Rotation of our table is read to 15 seconds of arc or better. The turning dial is 102 mm across with 240 lines of one minute each. This fixed collar beside it splits the minute; the operator also grips it to swing the worm out.

Measured along the worm from its mesh:
- It sits on a sleeve flange 61.95 mm across, ending at 132. In mesh the flange's centre lies 3 mm from the worm's axis at -55° (0° away from the wheel, 90° up); three M4 holes stand 26 mm from it at 85, 170 and 255°.
- A set screw in the flange's rim at 122 must stay reachable.
- Two lock nuts, 32 mm across, stand on the worm from 134 to 146 and must pass through.
- The dial's edge is at 140.7, its carrier's at 141; both run true to the worm.

Expect coolant and oily hands. Yearly number: 600.

A vernier gives the fine reading without crowding the dial. I engrave 13 lines 2.75° apart, which is 11/6 of a dial division. Each line therefore meets the dial a sixth of a minute after its neighbour, so the scale reads 10 seconds. On a 102 mm rim the lines are 2.45 mm apart.

The rim must run true to the dial, but the flange is centred elsewhere. The 62 mm recess that seats on the flange is therefore bored 3 mm off the collar's own centre, 2 mm deep.

The 34 mm bore passes the lock nuts with 1 mm all round. The screw heads are sunk 4.5 mm, so a 4 mm head stays below the face; the dial's carrier turns only 0.5 mm away. The collar begins at 130, which leaves the set screw open to a key.

It is turned from free-cutting steel, engraved, then satin chromed against coolant.

The model, in build123d:

```python
"""Vernier collar."""

from math import cos, radians, sin, tan
from build123d import *

EDGE = 0.5
CLEAR = {4: 4.5, 5: 5.5, 6: 6.6, 8: 9, 10: 11, 12: 13}
LINE_W, LINE_ANGLE, TICK_SHORT, TICK_LONG = 0.15, 60, 3, 4.5  # engraved ticks
THROW = 3
THROW_ANGLE = 125
FLANGE_D = 62
FLANGE_END = 132
FLANGE_R = 26
COLLAR_SCREWS, COLLAR_BORE, COLLAR_SEAT = (85, 170, 255), 34, 136
DIAL_D = 102
COLLAR_START = 130
COLLAR_END = 140.5
DIAL_TICKS, COLLAR_TICKS, INDEX_ANGLE = 240, 13, 130  # the dial reads 1 minute, the collar 10 seconds
DOWN = (Align.CENTER, Align.CENTER, Align.MAX)
LINE_DEPTH = LINE_W / 2 / tan(radians(LINE_ANGLE / 2))


def polar(r, angle, about=(0, 0)):
    return about[0] + r * cos(radians(angle)), about[1] + r * sin(radians(angle))


BORE_AT = polar(THROW, THROW_ANGLE)


def hole(d, depth, above=0):
    """A plain hole down from each current location."""
    with Locations((0, 0, above)):
        Cylinder(d / 2, depth + above, align=DOWN, mode=Mode.SUBTRACT)


def stepped(start, *steps, bore=False):
    """The outline (r, z) of steps (diameter, end[, chamfer]), with every standing edge broken."""
    way, points = -1 if bore else 1, []
    for k, (d, end, *own) in enumerate(steps):
        r, c = d / 2, own[0] if own else EDGE
        first = c and (k == 0 or way * (d - steps[k - 1][0]) > 2 * c)
        last = c and (k == len(steps) - 1 or way * (d - steps[k + 1][0]) > 2 * c)
        points += [(r - way * c, start), (r, start + c)] if first else [(r, start)]
        points += [(r, end - c), (r - way * c, end)] if last else [(r, end)]
        start = end
    return points


def section(outside, inside=None):
    """The half section between two outlines (r, z), ready to revolve."""
    inside = inside or [(0, outside[0][1]), (0, outside[-1][1])]
    return Face(Wire.make_polygon([(r, 0, z) for r, z in outside + inside[::-1]]))


def rim_ticks(d, z, way, marks):
    """Vee lines that run from the edge at z along a rim; marks are (angle, length)."""
    vee = Face(Wire.make_polygon([(d / 2 - LINE_DEPTH, 0, z), (d / 2 + LINE_DEPTH, -LINE_W, z), (d / 2 + LINE_DEPTH, LINE_W, z)]))
    add(Compound([Rot(0, 0, a) * Solid.extrude(vee, (0, 0, way * length)) for a, length in marks]), mode=Mode.SUBTRACT)


FLANGE_SCREWS = [polar(FLANGE_R, a) for a in COLLAR_SCREWS]
COLLAR, COLLAR_INSIDE = stepped(COLLAR_START, (DIAL_D, COLLAR_END, 0.2)), stepped(COLLAR_START, (COLLAR_BORE, COLLAR_END, 0), bore=True)
COLLAR_MARKS = [(INDEX_ANGLE + k * 11 / 6 * 360 / DIAL_TICKS, TICK_SHORT if k % 3 else TICK_LONG) for k in range(-(COLLAR_TICKS // 2), COLLAR_TICKS // 2 + 1)]
COLLAR_HOLES = [(x - BORE_AT[0], y - BORE_AT[1]) for x, y in FLANGE_SCREWS]

with BuildPart() as collar:
    revolve(section(COLLAR, COLLAR_INSIDE))
    with Locations((-BORE_AT[0], -BORE_AT[1], FLANGE_END)):  # centred by the sleeve's flange
        hole(FLANGE_D, FLANGE_END - COLLAR_START)
    with Locations(*[(*p, COLLAR_SEAT) for p in COLLAR_HOLES]):
        hole(CLEAR[4], COLLAR_SEAT - FLANGE_END)
        hole(8, 0, above=COLLAR_END - COLLAR_SEAT)
    rim_ticks(DIAL_D, COLLAR_END, -1, COLLAR_MARKS)

result = collar.part
```
